A 2U fibre panel hangs in a 19-inch rack by two brackets, one on each side. Design the bracket. Datum: the body's outer side face (x 0), front of the bracket (y 0), mid-height (z 0).

- Outer edge at x 26.3, so that the panel measures 482.6 mm across.
- Rack screws: M6, with heads up to 12 mm across, at x 17.55, z ±38.1, with some sideways adjustment.
- Height at most 88 mm.
- Body: threaded M4 holes in its side at y 13 and 29, z ±25. A drawer slide's screw head begins at y 46.
- A locking pin of up to 2.5 mm or a wire seal passes through at x 7, z 0.
- The drawer's front closes against the front face out to x 11; the face must be flat there.
- Load: 9 kg, centred 140 mm behind the rack, shared by two brackets.
- Indoors; 6,000 a year, left and right together.

The load sets the thickness. 88 N x 140 mm is 12.4 N m, or 81 N at each of the four rack screws: a pull at the lower ones, a push against the rail at the upper. That bends the front flange at its root, 15.5 mm away: 1,260 N mm on 44 mm of height gives 43 MPa in 2 mm steel, against a yield of at least 140 MPa for DC01. In 1.2 mm sheet it would be about 125 MPa.

The bracket is a plain angle, laser cut, folded once and powder coated, with a 38 mm leg on the body. Every hole is symmetrical about mid-height, so the same piece turned over serves the other side.

The slots are 15 x 7 mm, which gives an M6 screw 4.5 mm either way; a third sits midway, but takes no screw, as the nearest rack holes are 6.35 mm above and below it. They leave only 1.25 mm of metal at the outer edge. The drawer allows less movement than the slots: a 12 mm head begins at x 11.55, so it can move inward only 0.55 mm before the drawer's front shuts on it. As one bracket's screws move in when the other's move out, the panel shifts no further than that either way. Cap screws with 10 mm heads give 1.55 mm. The lock hole begins 2.3 mm from the bend and may draw slightly oval, which a loose pin tolerates.

CAD program (CadQuery, mm):

```python
"""Rack ear."""

import cadquery as cq

SIDES = (-1, 1)
heavy = 2
bend_r, corner_r, small_r = 1.2, 3, 1
M2 = 2
M3 = 3
M4 = 4
clear_d = {M2: 2.3, M3: 4, M4: 5}  # wide enough to set folded and coated pieces
rack_w, height = 482.6, 88
rack_pitch_x, rack_pitch_z, ear_slot = 465.1, 76.2, (15, 7)
ear_leg, lock_x, lock_d = 38, 222, 3
width = 430
ear_screw_y, ear_screw_pitch = (13, 29), 50
ear_spots = [(y, s * ear_screw_pitch / 2) for y in ear_screw_y for s in SIDES]


def angle(flange, leg, length, thick):
    """A sheet bent once about z: a flange with round corners along x, a leg along y."""
    return (
        cq.Workplane("XY")
        .polyline([(0, 0), (flange, 0), (flange, thick), (thick, thick), (thick, leg), (0, leg)])
        .close()
        .extrude(length / 2, both=True)
        .edges("|Z")
        .edges(cq.selectors.NearestToPointSelector((thick, thick, 0)))
        .fillet(bend_r)
        .edges("|Z")
        .edges(cq.selectors.NearestToPointSelector((0, 0, 0)))
        .fillet(bend_r + thick)
        .edges("|Y")
        .edges(">X")
        .fillet(corner_r)
    )


part = angle((rack_w - width) / 2, ear_leg, height, heavy)
part = part.edges("|X").edges(">Y").fillet(small_r)

slots = (
    cq.Workplane("XZ")
    .center((rack_pitch_x - width) / 2, 0)
    .rarray(1, rack_pitch_z / 2, 1, 3)
    .slot2D(*ear_slot)
    .extrude(-heavy)
)
# for a push pin or a wire seal
lock = cq.Workplane("XZ").center(lock_x - width / 2, 0).circle(lock_d / 2).extrude(-heavy)
screws = cq.Workplane("YZ").pushPoints(ear_spots).circle(clear_d[M4] / 2).extrude(heavy)

result = part.cut(slots).cut(lock).cut(screws)
```
